All the water that a pool robot pumps, about 13.5 m³/h, leaves upward through a window in its white lid, and this part covers the window so that children's fingers stay out. Taking the front edge of the lid's recess as zero, the recess is 94.5 mm wide and open at the rear, and the window in its floor spans 41 mm to each side and 5 to 54 mm rearward; beside the window, 17 and 42 mm back, the lid has ledges whose undersides lie 8.5 mm below the recess floor. It sits in full sun and chlorinated water, should come level with the lid's skin, is put on from above without tools, and is made 60,000 times a year.

Sun and chlorine decide for ASA, injection moulded flat as a plate of 93 x 60 x 2.5 mm.

Five nested U-shaped louvres, 2 mm wide at 6 mm pitch, and one middle rib fill the opening. The gaps are mostly 4 to 5 mm: narrow for a finger, open for the jet. The two rear corners of the plate's opening are rounded to a radius of 20.5 mm, so that they run parallel to the outer louvre, 20.5 - 15.5 = 5 mm from it. With a radius of 5 mm, as at the front, the gaps there would widen to about 11 mm: a child's test finger is 8.6 mm thick, a toddler's 5.6 mm, and both would go through. The larger radius costs the jet about 7 per cent of the open area. The widest gaps left are 5.5 mm, at the bends between the louvres. That is only 0.1 mm less than the toddler's finger, and the louvres can give, so the grille still needs trying with a test finger.

Four snap hooks, 6 mm wide, reach down past the window's edges and catch under the ledges with 0.1 mm of play. Each has to bend 0.7 mm on its way in. With 1.4 mm of thickness and 8.6 mm of length the strain is 1.5 x 1.4 x 0.7 / 8.6² = 2 per cent, which ASA stands for a single fitting; a shorter hook would strain more.

Over each barb the plate has a small window. The mould's steel reaches through it to form the catching face, so the tool needs no slides.

The model, in CadQuery:

```python
"""Grille."""

import math
import cadquery as cq

WALL = 2.5
SEAM = 0.5  # gap between two covers
SIDES = (1, -1)  # left, right
GRILLE_HALF = 47
GRILLE_LENGTH = 60
GRILLE_WINDOW, GRILLE_BARBS, GRILLE_HOOK = (-41, 41, 5, 54), (17, 42), 8.6
GRILLE_CORNER_R = 20.5  # the opening's rear corners run parallel to the outer louvre, 5 mm from it, to keep fingers out


def tan(degrees):
    return math.tan(math.radians(degrees))


def block(x0, x1, y0, y1, z0=-1, z1=4):
    """A box between two corners."""
    return cq.Workplane("XY").box(x1 - x0, y1 - y0, z1 - z0, centered=False).translate((x0, y0, z0))


def span(side, near, far):
    """The low and high end of a stretch on the left (1) or right (-1) side."""
    return sorted((side * near, side * far))


def make_hook(side, y):
    """A snap hook, 6 mm wide at z = 0 and drafted both ways along z from there."""
    x1 = GRILLE_WINDOW[1]
    tip = -GRILLE_HOOK - 4
    hook = [(x1 - 1.7, WALL), (x1 - 0.3, WALL), (x1 - 0.15, -GRILLE_HOOK), (x1 + 0.7, -GRILLE_HOOK), (x1 + 0.7, -GRILLE_HOOK - 0.4), (x1 - 0.5, tip), (x1 - 1.5, tip)]
    profile = cq.Workplane("XZ", origin=(0, y, 0)).polyline([(side * x, z) for x, z in hook]).close().extrude(4, both=True)
    low, high, reach = y - 3, y + 3, 20
    lean = reach * tan(0.6)
    wedge = [(low + lean, -reach), (high - lean, -reach), (high, 0), (high - lean, reach), (low + lean, reach), (low, 0)]
    return profile.intersect(cq.Workplane("YZ").polyline(wedge).close().extrude(60, both=True))


def make_grille():
    """The plate lies on z = 0, its hooks pointing down; y = 0 is the front edge of the lid's recess, and the plate begins 0.5 mm behind it."""
    x0, x1, y0, y1 = GRILLE_WINDOW
    grille = (
        block(SEAM - GRILLE_HALF, GRILLE_HALF - SEAM, SEAM, SEAM + GRILLE_LENGTH, 0, WALL)
        .edges("|Z")
        .fillet(7.5)
    )
    grille = grille.cut(
        block(x0 + 5, x1 - 5, y0 + 2, y1 - 2)
        .edges("|Z and <Y")
        .fillet(5)
        .edges("|Z and >Y")
        .fillet(GRILLE_CORNER_R)
    )
    opening = block(x0 + 4, x1 - 4, y0 + 1, y1 - 1)
    for k in range(1, 6):  # nested U-shaped louvres
        half, rear, r = x1 - 5 - 6 * k, y1 - 2 - 6 * k, max(17 - 2.5 * k, 3)
        outer = block(-half - 1, half + 1, -31, rear + 1, 0, WALL).edges("|Z").fillet(r + 1)
        inner = block(-half + 1, half - 1, -29, rear - 1).edges("|Z").fillet(r - 1)
        grille = grille.union(outer.cut(inner).intersect(opening))
    grille = grille.union(block(-1, 1, y0, y1, 0, WALL))
    for side in SIDES:
        for y in GRILLE_BARBS:  # snap hooks, each under a window that forms its barb
            grille = grille.cut(block(*span(side, x1 - 0.8, x1 + 1.3), y - 3.5, y + 3.5))
            grille = grille.union(make_hook(side, y))
    return grille


result = make_grille()
```
